A spraying drone has two sealed boxes of the same size for electronics. Each has a base, a circuit board, a rubber frame that seals all round, and this part on top.

Heights are from the board's upper face, positions from its centre:
- The rubber has an upward groove 2.2 mm wide, centred 1 mm inside a 102 x 116 mm outline. Its floor is at 8.3 mm and must be pressed down 0.8 mm evenly.
- The base has bosses for 2.9 mm tapping screws at (±41, ±20), under 3.2 mm holes in the board. Sealing washers are 6 mm across.
- Keep 15 mm free over the board.
- The box must breathe through a stick-on membrane, 12 mm across.
- Hosed down, heated by the sun, then cooled.
- Two per aircraft, 8,000 a year.

Even pressure on the rubber is the main demand, so screw torque must not set it. Eight screw wells reach down from the top. Four land on the board, and four at (±41, ±47), past the board's ends, land on the base. With them seated, the rim beside them stands at 7.5 mm, which presses the groove's floor there from 8.3 mm by exactly 0.8 mm. The same screws clamp board and lid to the base.

The wells are 6.6 mm inside, enough for the sealing washers, which keep water out of the screw holes. The lid's top stands 19 mm above the board; less its 2 mm wall, that leaves 17 mm free. The wall's edge fits the 2.2 mm groove.

A 4 mm hole in the middle lies under the membrane, so cooling air doesn't suck water past the seal. PA6-GF30 is stiff enough to bridge the 40 mm between the board's screws, but not to hold down the rim's ends, 38 mm beyond them. Silicone of 40 Shore A pushes back with about 1 N per mm of rim and would lift those ends by an estimated 0.2 to 0.5 mm of the 0.8 mm, so the four outer wells hold them down from 11 mm away. Across each end the rim spans 82 mm between two wells. There its wall and a 15 mm strip of the top (540 mm4, 5,500 MPa) bow by 0.04 mm if the wells hold them rigidly, and by 0.2 mm if the wells let them tilt. About 0.1 mm is likely, which leaves the rubber 0.7 mm of squeeze in the middle of each end. The base's designer is asked for four bosses at (±41, ±47), for the same 2.9 mm screws, that rise to the level of the board's upper face. The moulding is fed from its top, because a gate mark on the rim could leak.

The part in build123d (millimetres):

```python
"""Module lid. Its screw wells land on the board and, past the board's ends, on bosses of the base."""

import math
from build123d import *

WALL, DRAFT = 2.5, 1.5
MODULE = (102, 116)
MODULE_DECK = 9
MODULE_SCREWS = [(x, y) for x in (-41, 41) for y in (-20, 20)]
LID_SCREWS = MODULE_SCREWS + [(x, y) for x in (-41, 41) for y in (-47, 47)]  # the outer four hold down the rim's ends
MODULE_RIMS = (7.5, 16.5)
UP, DOWN = Vector(0, 0, 1), Vector(0, 0, -1)


def lean(height, angle=DRAFT):
    return abs(height) * math.tan(math.radians(angle))


def rect(x0, x1, y0, y1):
    return [(x0, y0), (x1, y0), (x1, y1), (x0, y1)]


def centred(width, height, x=0, y=0):
    return rect(x - width / 2, x + width / 2, y - height / 2, y + height / 2)


def symmetric(half):
    """A whole outline from its right half, which is listed upward."""
    return [*half, *((-p[0], *p[1:]) for p in reversed(half))]


def inset(points, by):
    """An anticlockwise outline with every side moved inward."""
    corners, moved = [Vector(*p[:2]) for p in points], []
    for a, b, c in zip(corners[-1:] + corners, corners, corners[1:] + corners[:1]):
        n, m = UP.cross(b - a).normalized(), UP.cross(c - b).normalized()
        moved.append(tuple(b + (n + m) * (by / (1 + n.dot(m))))[:2])
    return moved


def rounded(points, radii, closed=True):
    """Lines through the points, with an arc of its radius at each corner."""
    points, corners = [Vector(p) for p in points], []
    for a, b, c, r in zip(points[-1:] + points, points, points[1:] + points[:1], radii):
        u, v = (a - b).normalized(), (c - b).normalized()
        half = math.radians(u.get_angle(v)) / 2
        corners.append((b + u * (r / math.tan(half)), b + (u + v).normalized() * (r / math.sin(half) - r), b + v * (r / math.tan(half))) if r else (b,))
    edges = []
    for k, corner in enumerate(corners if closed else corners[:-1]):
        if len(corner) > 1:
            edges.append(Edge.make_three_point_arc(*corner))
        onward = corners[(k + 1) % len(corners)][0]
        if (onward - corner[-1]).length > 1e-6:
            edges.append(Edge.make_line(corner[-1], onward))
    return Wire(edges)


def outline(points, r=0, holes=()):
    """A flat face; a third number in a point is that corner's own radius."""
    wire = lambda loop: rounded([p[:2] for p in loop], [p[2] if len(p) > 2 else r for p in loop])
    return Face(wire(points), [wire(hole) for hole in holes])


def slab(face, z0, z1, plane=Plane.XY):
    return Solid.extrude(plane.offset(z0) * face, plane.z_dir * (z1 - z0))


def peg(at, way, d, length, angle=0):
    """A cylinder, or a cone that narrows by that draft along its way."""
    plane = Plane(origin=at, z_dir=way)
    return Solid.make_cone(d / 2, d / 2 - lean(length, angle), length, plane) if angle else Solid.make_cylinder(d / 2, length, plane)


def pegs(spots, z0, z1, d, angle=0):
    return [peg((x, y, z0), UP if z1 > z0 else DOWN, d, abs(z1 - z0), angle) for x, y in spots]


def faceted(front, side, r, wall=0, bevels=()):
    """A body with these front (x, z) and side (y, z) views, bevels (point, normal) and every edge rounded; with wall, the room inside it."""
    core = slab(outline(inset(front, r)), -600, 600, Plane.XZ) & slab(outline(inset(side, r)), -600, 600, Plane.YZ)
    for at, normal in bevels:
        core = core - slab(outline(centred(1200, 1200)), -r, 300, Plane(at, z_dir=normal))
    return core.solid().offset_3d([], r - wall, kind=Kind.ARC)


def above(body, z):
    return (body & slab(outline(centred(900, 900)), z, z + 300)).solid()


def cut(*bodies):
    add(list(bodies), mode=Mode.SUBTRACT)


def wells(spots, floor, top, d, wall=WALL):
    """Screw wells: the bodies that stand in a shell's room, and the hollows in them."""
    return pegs(spots, floor - wall, top, d + 2 * wall, -DRAFT), pegs(spots, floor, top + 1, d, -DRAFT)


LID_RIM, LID_TOP, LID_WELL = MODULE_RIMS[1] - MODULE_DECK, 19, 6.6


def lid_body(wall=0):
    view = lambda size: symmetric([(size / 2 + 0.5, -10), (size / 2 - 0.3, LID_TOP)])
    return above(faceted(*map(view, MODULE), 4, wall), LID_RIM)


posts, hollows = wells(LID_SCREWS, 2, LID_TOP - 1, LID_WELL, 2)
with BuildPart() as lid:
    add(lid_body())
    cut(lid_body(2))
    add(posts)
    cut(*hollows, *pegs(LID_SCREWS, -1, 3, 3.2), *pegs([(0, 0)], LID_TOP - 3, LID_TOP, 4))

result = lid.part
```
